One end of a steel box beam has to be closed for good, so that dust stays out. The beam measures 250 × 200 mm outside, with 20 mm corner radii and a 10 mm wall. The closure carries no load and nothing is mounted on it. It must not stand proud of the tube's four sides, as the beam's end is in plain sight. It may add up to 10 mm to the beam's length. The beam is vented through a hole elsewhere. The axis stands indoors. Quantity: 200 a year.

This is a plain plate with the tube's own outline, 250 × 200 with 20 mm corners. It is laser cut from S235, which welds readily to the tube and needs no tool.

Having the same outline matters most. A smaller plate would leave a step and a larger one a lip; with equal edges the weld runs round the joint and is dressed flush with the sides before painting.

There is no load to size it, so 6 mm is enough body for the weld and stays within the 10 mm allowed. It has no holes, since the beam is vented elsewhere.

CAD program (CadQuery, mm):

```python
"""End cap."""

import cadquery as cq

BEAM_W = 250
BEAM_H = 200
BEAM_R = 20
CAP_T = 6

cap = (
    cq.Workplane("XY")
    .rect(BEAM_W, BEAM_H)
    .extrude(CAP_T)
    .edges("|Z")
    .fillet(BEAM_R)
)

result = cap
```
